A crystal furnace stands on a steel frame whose upper and lower side rails are 100 mm wide and 780 mm apart, face to face. An upright is needed between them on each long side, in line with the rails, to support the deck beside a lifting column. One of the two also carries a screw jack's bracket on its inner face, from 250 to 415 mm above its lower end. At the jack's 15 kN peak this puts 6 kN on the post, 121 mm inside its axis. The frame is stress relieved in a furnace; 40 uprights are needed a year.

The post has to fill a 780 mm gap and take an eccentric 6 kN. S235 box section, 100 x 100 x 5, sits flush with the rails, so the jack's bracket lies flat against it. Two of its walls then stand over the rails' rounded corners, radius 10 mm, where the gap opens from 1.3 mm at the wall's inside to 10 mm at its outside. Those two seams are filled as groove welds; the other two are fillets on the rail's flat.

The eccentric load makes 6 kN x 0.121 m = 0.7 kN·m. On a section modulus of 54,000 mm³ that is 13 MPa, and the direct load adds 3 MPa. Stress is low; the width comes from the rails.

Each post is a square saw cut to 780 mm, with no end preparation. Welding closes both ends, so a 6.6 mm hole at mid-height in one wall lets the air out during stress relieving. Both posts are the same piece. The one at the jack must be turned so that the bracket's weld does not close its vent.

CAD program (CadQuery, mm):

```python
"""Mid post."""

import cadquery as cq

BOX = 100
BOX_WALL = 5
FRAME_Z = 60
DECK_Z = 1060
DECK_T = 20
FRAME_TOP, BED_Z = DECK_Z - DECK_T, FRAME_Z + BOX
CLEAR = {3: 3.4, 4: 4.5, 5: 5.5, 6: 6.6, 8: 9, 10: 11, 12: 13.5, 16: 17.5}


def box_section(w, h, wall, length):
    outer = cq.Workplane("XY").rect(w, h).extrude(length).edges("|Z").fillet(2 * wall)
    inner = (
        cq.Workplane("XY")
        .rect(w - 2 * wall, h - 2 * wall)
        .extrude(length)
        .edges("|Z")
        .fillet(wall)
    )
    return outer.cut(inner)


def vented_section(w, h, wall, length):
    """Box section that welding closes, with a vent in its back."""
    vent = (
        cq.Workplane("XZ", origin=(0, h, length / 2))
        .circle(CLEAR[6] / 2)
        .extrude(h)
    )
    return box_section(w, h, wall, length).cut(vent)


result = vented_section(BOX, BOX, BOX_WALL, FRAME_TOP - BOX - BED_Z)
```
